An electronics housing on a vineyard vehicle is cooled by a fan behind its rear wall. The opening needs a guard on the outside.

- Wall: 2 mm aluminium, with a 57 mm round hole.
- Fan: 60 x 60 mm, lying against the inside of the wall, with M4 threads at the corners of a 50 mm square round the same centre.
- Fingers and twigs must stay out of the blades; air must pass.
- Branches brush along the wall, so no screw head should stand out to catch them.
- Sun, rain and spray liquid. The fan itself is sealed.
- 30 a year, with no money for a mould.

Thirty small guards a year do not pay for a mould, so this one is laser-sintered in PA12, which also allows a rim and thin bars in one piece.

The plate is 84 x 72 mm and covers the 57 mm hole with a wide margin. It is 5 mm thick at a 4 mm wide rim; inside the rim the face is sunk by 2.5 mm. M4 button heads are 2.2 mm high, so they lie below the rim and branches slide past. The same four screws pass through guard and wall into the fan, so the guard needs no fixings of its own.

Six slots, 50 x 4 mm, are too narrow for a finger and leave 3 mm bars between them. They open about 1,150 mm2 in front of the hole. One more slot at either end of the row, at the same 7 mm pitch, would run into the screw holes.

The model, in FreeCAD:

```python
"""Fan grille."""

import FreeCAD as App
import Part
from FreeCAD import Vector

FAN_SCREW = 25
CLEAR = {3: 3.4, 4: 4.5, 5: 5.5, 6: 6.6, 8: 9, 10: 11, 12: 13, 20: 21}


def rounded_box(u0, u1, v0, v1, r, z, height):
    """A box with rounded vertical edges, standing on height z."""
    box = Part.makeBox(u1 - u0, v1 - v0, height, Vector(u0, v0, z))
    upright = [e for e in box.Edges if e.BoundBox.ZLength > height / 2]
    return box.makeFillet(r, upright)


def slot(y, length, width, height):
    """A slot along x with round ends, centred on x = 0."""
    r = width / 2
    x = length / 2 - r
    wire = Part.Wire([
        Part.LineSegment(Vector(-x, y - r, 0), Vector(x, y - r, 0)).toShape(),
        Part.Arc(Vector(x, y - r, 0), Vector(x + r, y, 0), Vector(x, y + r, 0)).toShape(),
        Part.LineSegment(Vector(x, y + r, 0), Vector(-x, y + r, 0)).toShape(),
        Part.Arc(Vector(-x, y + r, 0), Vector(-x - r, y, 0), Vector(-x, y - r, 0)).toShape(),
    ])
    return Part.Face(wire).extrude(Vector(0, 0, height))


def make_fan_grille():
    grille = rounded_box(-42, 42, -36, 36, 6, 0, 5)
    grille = grille.cut(rounded_box(-38, 38, -32, 32, 4, 2.5, 2.5))
    cuts = [slot(7 * (i - 2.5), 50, 4, 5) for i in range(6)]
    for x in (-FAN_SCREW, FAN_SCREW):
        for y in (-FAN_SCREW, FAN_SCREW):
            cuts.append(Part.makeCylinder(CLEAR[4] / 2, 5, Vector(x, y, 0)))
    return grille.cut(cuts)


result = make_fan_grille()
Part.show(result)
```
